The lifting screw of a soldering robot hangs in two 708A angular contact bearings (8 x 22 x 7 mm), mounted back to back, whose outer rings are held apart by a spacer 18.00 mm long with an 18.5 mm bore. We need its counterpart between the inner rings, which measure about 12.5 mm outside, on the screw's 8 mm journal; a lock nut on the journal clamps the inner rings and this part together. The pair must end up lightly preloaded when the nut is simply tightened, with no setting by feel, and it carries up to 600 N along the screw and 70 N of belt pull. 400 a year.

With bearings back to back, preload comes from drawing the inner rings together. So this spacer is made 17.98 mm long, 0.02 mm shorter than the outer one. The nut closes that gap and then stops hard, and the preload no longer depends on the fitter. It still depends on the bearings: in ordinary single 708A bearings the faces of the inner and outer rings can be out of flush by more than 0.02 mm, which would leave the pair loose or load it too hard. The bearings must therefore be ordered as a universally matched pair, ground flush and with no preload of its own. Whether 0.02 mm gives the right drag must be tested on the first screws.

The length and the parallelism of the ends do all the work. The part is therefore turned from stainless 303 bar and both ends are ground.

The bore is 8.1 mm, free on the 8 mm journal, so the ends seat on the rings and not on the shaft. The outside is 11.5 mm. That stays within the inner rings and leaves 3.5 mm to the outer spacer. The section is 52 mm², so even the full 600 N would add only 11 MPa.

The model, in FreeCAD:

```python
"""Z inner spacer."""

import FreeCAD as App
import Part
from FreeCAD import Vector

Z_BEARING = (8, 22, 7)  # 708A, back to back and 25 apart: the belt's 70 N loads them with 154 and 84 N
SUPPORT_SEAT = 32
Z_COLLAR = (11.5, 8.1, 4)  # outside, bore, length
Z_PRELOAD = 0.02  # the inner spacer is ground so much shorter than the outer
Z_OUTER_SPACER_LENGTH = SUPPORT_SEAT - 2 * Z_BEARING[2]
Z_INNER_SPACER = (*Z_COLLAR[:2], Z_OUTER_SPACER_LENGTH - Z_PRELOAD)


def sleeve(outside, bore, length):
    return Part.makeCylinder(outside / 2, length).cut(Part.makeCylinder(bore / 2, length))


result = sleeve(*Z_INNER_SPACER)
Part.show(result)
```
